Design the front frame of the robot's head. It holds the touch display and lets two loudspeakers be heard. The datum is the middle of the glass's front face: y across, v up, n outward.

- Display: glass 218 × 255 × 1.5 mm with 34 mm corners, to lie flush and be bonded in. Behind it is a panel of 149 × 229 mm.
- Loudspeakers: oval cones of 60 × 28 mm face sideways at y = ±112, centred on v = 40, n = −27.5.
- Rear housing: it meets the frame at n = −52, where it is 240 mm wide and starts at v = −139. Above v = 124 the joint slopes back at 33°, up to v = 156; the bend has a radius of 60 mm. The housing's corners have radii of 46 mm below and 55 mm above.
- The housing has 3.6 mm screw holes ending at n = −16, at (±98, 108) and (±92, −116).

Fingers press with up to 20 N. No screws may show from the front. Metallic grey look; 1,000 a year.

A deep frame with bosses, a glass seat and grilles calls for moulding. ABS takes the metallic paint well.

The front is 238 × 275 mm, a border of about 10 mm round the glass. The side walls are 3 mm thick, the front 3.5. The glass lies in a seat 1.7 mm deep with 0.4 mm of play, on a ledge at least 12 mm wide for the bond. An opening of 151 × 231 mm passes the panel. The seat is 0.2 mm deeper than the glass is thick, to take the bond's tape; without that the glass would stand 0.2 mm proud.

Sides spread by 1.4° toward the back and the top by 14°, so the frame draws off its core and meets the housing's outline, except at the upper corners. There its radius grows evenly from 44 mm at the front to 52.5 mm where the joint passes v = 150, against the housing's 55; with only 49 mm there, the frame would stand up to 1.6 mm proud. This leaves a step of up to 0.6 mm: the housing stands proud near v = 127, the frame near v = 154. The grilles pierce the side walls across that draw, so each needs a slide. Four rings of 2.6 mm slots, parted by 2 mm bars, cover 63 × 35 mm, a little more than the cone.

Four 6 mm bosses start at n = −16 and take tapping screws from behind. Their pilot holes end 4 mm behind the front face.

The model, in CadQuery:

```python
"""Head surround. The brief's y, v and n lie along x, y and z here."""

import math
import cadquery as cq

WALL = 3  # the sides; the front is 0.5 thicker
SEAM = 0.4
DRAFT = math.tan(math.radians(0.7))
SIDES = (1, -1)  # left, right
PILOT = 2.3
BOSS_D = 6
HEAD_W, HEAD_H, HEAD_R, HEAD_FLARE, HEAD_DRAFT = 238, 275, 44, 0.25, 0.025
HEAD_SEAM, HEAD_SEAM_R = ((-200, -52), (124, -52), (224, -117)), 60  # v, n
GRILLE_AT, GRILLE_L, GRILLE_RADII, GRILLE_SLOT, GRILLE_BAR, GRILLE_RAKE = (40, -27.5), 28, (2.3, 6.9, 11.5, 16.1), 2.6, 2, 15
GLASS_W, GLASS_H, GLASS_R, GLASS_T = 218, 255, 34, 1.5
BOND_T = 0.2  # the tape under the glass
LCD_W = 149
LCD_H = 229
HEAD_SCREWS, HEAD_BOSS_N = [(s * y, v) for y, v in ((98, 108), (92, -116)) for s in SIDES], -16


def pegs(d, length, draft):
    """Round bosses or holes at the head's screws, d across at their start, that widen by the draft."""
    peg = cq.Solid.makeCone(d / 2, d / 2 + draft * length, length)
    return (
        cq.Workplane("XY", origin=(0, 0, HEAD_BOSS_N))
        .pushPoints(HEAD_SCREWS)
        .eachpoint(lambda loc: peg.moved(loc), True)
    )


def ahead_of_seam():
    """All that lies in front of the seam across the head."""
    corner = HEAD_SEAM[1]
    return (
        cq.Workplane("YZ")
        .polyline([*HEAD_SEAM, (HEAD_SEAM[-1][0], 100), (HEAD_SEAM[0][0], 100)])
        .close()
        .extrude(200, both=True)
        .edges(cq.selectors.NearestToPointSelector((0, *corner)))
        .fillet(HEAD_SEAM_R)
    )


def head_plan(n, inset):
    """The head's outline at height n."""
    grow = -n * HEAD_DRAFT - inset
    y, low, high, r = HEAD_W / 2 + grow, -HEAD_H / 2 - grow, HEAD_H / 2 - n * HEAD_FLARE - inset, HEAD_R + grow
    top_r = r - n * 0.098  # the upper corners grow toward the housing's radius
    return (
        cq.Workplane("XY", origin=(0, 0, n))
        .moveTo(-y, low + r)
        .radiusArc((-y + r, low), -r)
        .lineTo(y - r, low)
        .radiusArc((y, low + r), -r)
        .lineTo(y, high - top_r)
        .radiusArc((y - top_r, high), -top_r)
        .lineTo(-y + top_r, high)
        .radiusArc((-y, high - top_r), -top_r)
        .close()
        .val()
    )


def ruled(*levels):
    """A drafted body through the head's outlines: (height, inset) for each."""
    return cq.Workplane(obj=cq.Solid.makeLoft([head_plan(n, inset) for n, inset in levels], True))


def grille():
    """Four rings of slots, parted by a shallow V of bars at each end, through both sides."""
    plane = cq.Workplane("YZ", origin=(0, *GRILLE_AT))
    slots = cq.Workplane("YZ")
    for r in GRILLE_RADII:
        outer, inner = 2 * r + GRILLE_SLOT, 2 * r - GRILLE_SLOT
        ring = plane.slot2D(GRILLE_L + outer, outer).extrude(HEAD_W, both=True)
        core = plane.slot2D(GRILLE_L + inner, inner).extrude(HEAD_W, both=True)
        slots = slots.union(ring.cut(core))
    for k in SIDES:
        for s in SIDES:
            bar = (
                plane.transformed(rotate=(0, 0, s * (90 - k * GRILLE_RAKE)), offset=(k * GRILLE_L / 2, 0, 0))
                .rect(20, GRILLE_BAR, centered=(False, True))
                .extrude(HEAD_W, both=True)
            )
            slots = slots.cut(bar)
    return slots


def opening(width, height, r, start, end):
    """A round-cornered opening through the front."""
    return (
        cq.Workplane("XY", origin=(0, 0, start))
        .box(width, height, end - start, centered=(True, True, False))
        .edges("|Z")
        .fillet(r)
    )


glass_seat = opening(GLASS_W + 2 * SEAM, GLASS_H + 2 * SEAM, GLASS_R + SEAM, -GLASS_T - BOND_T, 1)
lcd_window = opening(LCD_W + 2, LCD_H + 2, 2, -WALL - 1, 0)

surround = (
    ruled((-85, 0), (-1.2, 0), (0, 1))
    .intersect(ahead_of_seam())
    .cut(ruled((-90, WALL), (-WALL - 0.5, WALL)))
    .cut(glass_seat)
    .cut(lcd_window)
    .cut(grille())
    .union(pegs(BOSS_D, -HEAD_BOSS_N - WALL, DRAFT))
    .cut(pegs(PILOT + 0.1, 12, -0.8 * DRAFT))  # cored for tapping screws; they narrow toward their floors
)

result = surround
```
